Pallets are pushed up to a robot's floor plate by truck, and must stop on the same line each time. The plate is 19 mm thick, so a pallet that is still slightly raised could ride over it. This part makes the stop higher.

- It stands on the plate, over a row of three M8 threads 180 mm apart.
- The plate's side edge is 13 mm outward from that row, and its front edge 230 mm ahead of the middle thread. Stay inside both.
- The stop's top should be at least 60 mm above the floor.
- It takes a 1 kN shove at its top, anywhere along its length.
- Pallets scrape along it daily, and it should not rust.
- It must come off from above when worn.
- Yearly need: 1,500.

A straight stop needs no more than a length of flat bar. I use 6061-T6, 50.8 x 19.05 mm, stood on edge and sawn to 440 mm. Aluminium that is scraped bare doesn't rust, as painted steel would.

On the 19 mm plate the bar's top is 70 mm above the floor. Its outer face lies 9.5 mm from the screw row, 3.5 mm inside the plate's edge. Whether a pallet set down against it catches that edge is to be tested.

Three 9 mm holes run down through the full height, so long M8 screws clamp the bar from above and it can be changed without reaching under anything. They leave 5 mm of metal on each side. A 1 kN shove at the top tips the bar about its lower edge: 1 kN x 50.8 / 9.5 = 5.3 kN, which even a single M8 screw can take.

The model, in build123d:

```python
"""Pallet guide."""

from build123d import *

CLEAR = {2.5: 2.9, 3: 3.4, 4: 4.5, 5: 5.5, 6: 6.6, 8: 9, 10: 11, 12: 13.5, 16: 18}
GUIDE = (19.05, 50.8, 440)  # pallet guide along the right edge
GUIDE_SCREWS = (-180, 0, 180)
UP = (Align.CENTER, Align.CENTER, Align.MIN)


def holes(points, d, start, end, plane=Plane.XY):
    """Drills the part in hand from one level of the plane to another."""
    with Locations(plane.offset(min(start, end))), Locations(*points):
        Cylinder(d / 2, abs(end - start), align=UP, mode=Mode.SUBTRACT)


width, height, length = GUIDE
with BuildPart() as guide:
    Box(width, length, height, align=UP)
    holes([(0, y) for y in GUIDE_SCREWS], CLEAR[8], 0, height)

result = guide.part
```
